- Covers the butt joint between two side plates of a small robot's forearm and stiffens it.
- Plates: 24 mm high, 4 mm thick, outer faces flush, 0.2 mm apart at the seam.
- Four brace tenons end 0.2 mm below the outer faces, at 10 mm either side of the seam and 6.5 mm either side of the centre line. Each is drilled 11.5 mm deep for a 2.2 × 13 pan-head screw.
- Raised rails on one plate start 15.7 mm from the seam; screw heads on the other are 19 mm away.
- Bending in the plates' plane: up to 0.84 N m when the fingertips are blocked, shared by the two sides.
- It rides far out on the arm, so weight counts.
- 100 a year.

The seam itself carries no bending, so this pad and the tenons have to. I make it the full 24 mm height of the plates, where the material works hardest, and 31 mm long, which stops 0.2 mm short of the rails.

At 3 mm thick, the weakest section is through a pair of screw holes, with a modulus of about 237 mm³. If one side took all of the 0.84 N m, that would be 840 / 237 = 3.5 MPa, so a light PETG print is strong enough. It goes flat on the bed, with the layers running across the seam.

The four holes are 2.4 mm on a 20 × 13 mm pattern. Under a 3 mm pad a 13 mm screw gets 9.8 mm into its tenon and stays clear of the pilot's end. The heads stand on the surface, as sinking them would thin the very section that carries the load.

The part in CadQuery (millimetres):

```python
"""Forearm splice."""

import cadquery as cq

EDGE = 0.4
SMALL_CLEAR = 2.4
SPLICE_T = 3
BRACE_Z = 6.5
FORE_W = 24
FORE_SPLICE_L, FORE_PITCH = 31, 20

result = (
    cq.Workplane("XY")
    .box(FORE_SPLICE_L, FORE_W, SPLICE_T, centered=(True, True, False))
    .faces("<Z or >Z")
    .edges()
    .chamfer(EDGE)
    .faces(">Z")
    .workplane(origin=(0, 0, SPLICE_T))
    .rarray(FORE_PITCH, 2 * BRACE_Z, 2, 2)
    .hole(SMALL_CLEAR)
)
```
